Design the box of a drone's exchangeable 14 kg battery, 20,000 a year. It slides straight down between two rails and hangs on their tops. Landings reach 3 g.

Datum: middle of the floor's underside, y forward, z up. Two cell stacks stand inside, end to end along x: together 300 x 112 mm, tops at z 211. The rails face each other across x. Each has an upright slot, 40 mm wide on the right and 30 mm on the left, with its mouth at x ±162.5, its bottom at x ±168.5 and its top end at z 225. The rails' backs are at x ±172. On top of each, posts 10 mm wide stand at y ±25, and a latch turns in over the pack 3.2 mm above the rail. Two screw heads stand 2.8 mm high in each slot, at z 123 and 149. People insert the pack roughly, often in gloves.

A plug rises from below at y 100, 80 mm wide; its socket is fixed above with M4 screws at x ±44, y 78. The lid closes at z 228, 322 x 138 mm, with a 112 mm wide hood reaching y 118. Five 2.9 mm tapping screws hold it from below, at x ±95, y ±66 and at x 0, y -66. Cells need air, and the plastic must not feed a fire.

A deep open box with guides on it is a job for moulding, and flame-retardant PC-ABS is tough enough for a pack that gets dropped in. Walls are 2.5 mm, the floor 3 mm. All sides taper 1°, so the box is 320 x 126 mm at the top and still clears the stacks at the floor.

Two lugs, 36 mm wide, rest on the rails and carry 14 x 9.81 x 3 = 412 N. Below them a hollow rib runs in each slot with 0.5 mm of play a side. The ribs differ in width like the slots, so the pack goes in only one way round. Each starts as a 9 mm wide nose and reaches full width 50 mm higher, which guides a careless hand. The nose is also shallower, so it passes the screw heads; the hollow then clears them.

But a shallow nose enters the slot late, at z 40.5, where the left rib is already 18.8 mm wide. It catches a pack that is up to (30 - 18.8) / 2 = 5.6 mm off fore or aft; one further off stands on the rails' edges until it is shifted. That is too little for rough, gloved hands. The ribs must stay 9 mm wide up to z 41 and widen from there to z 66, which catches (30 - 9) / 2 = 10.5 mm and still clears the screw heads.

The rim extends forward under the lid's hood, with an 86 x 20 mm opening for the plug. Two upright vents are in the rear wall, and low ribs on the floor locate the stacks.

The part in FreeCAD (millimetres):

```python
"""Battery case."""

import math

import FreeCAD as App
import Part
from FreeCAD import Vector

FRAME_X = 202
BEAM_W = 30
BAY_X = FRAME_X - BEAM_W
WALL = 2.5  # mouldings
PLUG_Y = 368
PLUG_SCREW_X = 44
BATTERY = Vector(0, 268, 422)
CASE_L, CASE_W, CASE_H, CASE_R, CASE_DRAFT = 320, 126, 228, 10, 1
LID_L = 322
LID_W = 138
HOOD_X = 56
HOOD_Y = 118
STACK_X = 78
RAIL_WEB = 3.5
RAIL_SLOT = {1: 20, -1: 15}
GUIDE_PLAY = 0.5
X, Y, Z = Vector(1, 0, 0), Vector(0, 1, 0), Vector(0, 0, 1)
TOP_VIEW = App.Placement()
SIDE_VIEW = App.Placement(Vector(0, 0, 0), App.Rotation(X, 90))  # its normal points to -y


def rect(x0, x1, y0, y1):
    return [(x0, y0), (x1, y0), (x1, y1), (x0, y1)]


def centred(length, width):
    return rect(-length / 2, length / 2, -width / 2, width / 2)


def both_sides(half):
    return [*half, *((-x, y) for x, y in reversed(half))]


def neighbours(corners):
    """Each corner between the one before and the one after it."""
    return zip(corners[-1:] + corners[:-1], corners, corners[1:] + corners[:1])


def inset(points, by):
    """The counterclockwise polygon with each side moved inward."""
    moved = []
    for a, b, c in neighbours([Vector(x, y, 0) for x, y in points]):
        first = Z.cross((b - a).normalize())
        second = Z.cross((c - b).normalize())
        corner = b + (first + second) * (by / (1 + first.dot(second)))
        moved.append((corner.x, corner.y))
    return moved


def outline(points, z, r=0):
    """A polygon wire at height z; r rounds its corners, which must then be square."""
    corners = [Vector(x, y, z) for x, y in points]
    if not r:
        return Part.makePolygon(corners + corners[:1])
    arcs = []
    for a, b, c in neighbours(corners):
        u, v = (a - b).normalize(), (c - b).normalize()
        middle = b + (u + v) * (r * (1 - math.sqrt(0.5)))
        arcs.append((b + u * r, middle, b + v * r))
    edges = []
    for arc, following in zip(arcs, arcs[1:] + arcs[:1]):
        edges.append(Part.Arc(*arc).toShape())
        edges.append(Part.LineSegment(arc[2], following[0]).toShape())
    return Part.Wire(edges)


def prism(points, plane, start, end, r=0):
    solid = Part.Face(outline(points, start, r)).extrude(Vector(0, 0, end - start))
    return solid.transformed(plane.toMatrix())


def drafted(points, plane, start, end, draft=1, r=0):
    """A prism that narrows from start to end."""
    by = abs(end - start) * math.tan(math.radians(draft))
    foot = outline(points, start, r)
    tip = outline(inset(points, by), end, r - by if r else 0)
    return Part.makeLoft([foot, tip], True, True).transformed(plane.toMatrix())


LID_PLAN = both_sides([(LID_L / 2, -LID_W / 2), (LID_L / 2, LID_W / 2), (HOOD_X, LID_W / 2), (HOOD_X, HOOD_Y)])
SOCKET_Y = PLUG_Y - BATTERY.y
STACK_L = 144
LID_SCREWS = [(0, -66), *((x, y) for x in (-95, 95) for y in (-66, 66))]
VENTS = [rect(-7, 7, 96, 168), rect(-7, 7, 20, 86)]


def battery_vent(opening):
    return drafted(opening, SIDE_VIEW, CASE_W / 2 + 1, CASE_W / 2 - 8, 3, 2)


GUIDE_X, GUIDE_TIP, GUIDE_FULL, GUIDE_TOP = BAY_X - RAIL_WEB - GUIDE_PLAY, 16, 66, CASE_H - 3
SKIRT_GROOVES = [x for k in range(2, 8) for x in (-16 * k, 16 * k)]


def guide_outline(side):
    half = RAIL_SLOT[side] - GUIDE_PLAY
    return both_sides([(4.5, GUIDE_TIP), (half, GUIDE_FULL), (half, GUIDE_TOP)])


def battery_guide(side):
    """A hollow rib that runs in the rail. Its pointed nose leads it into the slot and is shallow enough to pass the rail's screw heads."""
    end = App.Placement(Vector(0, 0, 0), App.Rotation(Y * side, Z, X * side))
    wall = CASE_L / 2 - 5
    guide = drafted(guide_outline(side), end, wall, GUIDE_X, 1)
    guide = guide.cut(drafted(inset(guide_outline(side), 2.4), end, wall, GUIDE_X, -1))
    ramp = [(wall + 2, GUIDE_TIP - 1), (GUIDE_X, GUIDE_FULL), (BAY_X, GUIDE_FULL), (BAY_X, GUIDE_TIP - 1)]
    return guide.cut(prism([(side * x, z) for x, z in ramp], SIDE_VIEW, -30, 30))


plan = centred(CASE_L, CASE_W)
grooves = Part.makeCompound([
    prism([(x - 5.4, 0), (x + 5.4, 0), (x + 4.6, 42), (x - 4.6, 42)], SIDE_VIEW, -CASE_W, CASE_W)
    for x in SKIRT_GROOVES
])
grooves = grooves.cut(drafted(inset(plan, 0.8), TOP_VIEW, CASE_H, 0, CASE_DRAFT))

case = drafted(plan, TOP_VIEW, CASE_H, 0, CASE_DRAFT, CASE_R)
case = case.cut(grooves)
case = case.fuse(prism(LID_PLAN, TOP_VIEW, GUIDE_TOP, CASE_H, CASE_R))
case = case.fuse(prism(centred(2 * BAY_X - 1, 36), TOP_VIEW, GUIDE_TOP, CASE_H, 2))  # lugs that rest on the rails
case = case.removeSplitter()
for side in (1, -1):
    case = case.fuse(battery_guide(side))
case = case.removeSplitter()
case = case.cut(drafted(inset(plan, WALL), TOP_VIEW, CASE_H, 3, CASE_DRAFT, CASE_R - WALL))

locator = drafted(centred(1.8, 80), TOP_VIEW, 3, 11, 1)  # locate the stacks
for stack_x in (-STACK_X, STACK_X):
    for end_x in (-STACK_L / 2 - 1, STACK_L / 2 + 1):
        case = case.fuse(locator.translated(Vector(stack_x + end_x, 0, 0)))

for vent in VENTS:
    case = case.cut(battery_vent(vent))
for x, y in LID_SCREWS:
    case = case.cut(Part.makeCylinder(3.2 / 2, 3, Vector(x, y, CASE_H - 3)))
case = case.cut(prism(rect(-43, 43, SOCKET_Y - 10, SOCKET_Y + 10), TOP_VIEW, CASE_H - 3, CASE_H, 2))
for x in (-PLUG_SCREW_X, PLUG_SCREW_X):
    case = case.cut(Part.makeCylinder(4.5 / 2, 3, Vector(x, SOCKET_Y - 22, CASE_H - 3)))

result = case.removeSplitter()
Part.show(result)
```
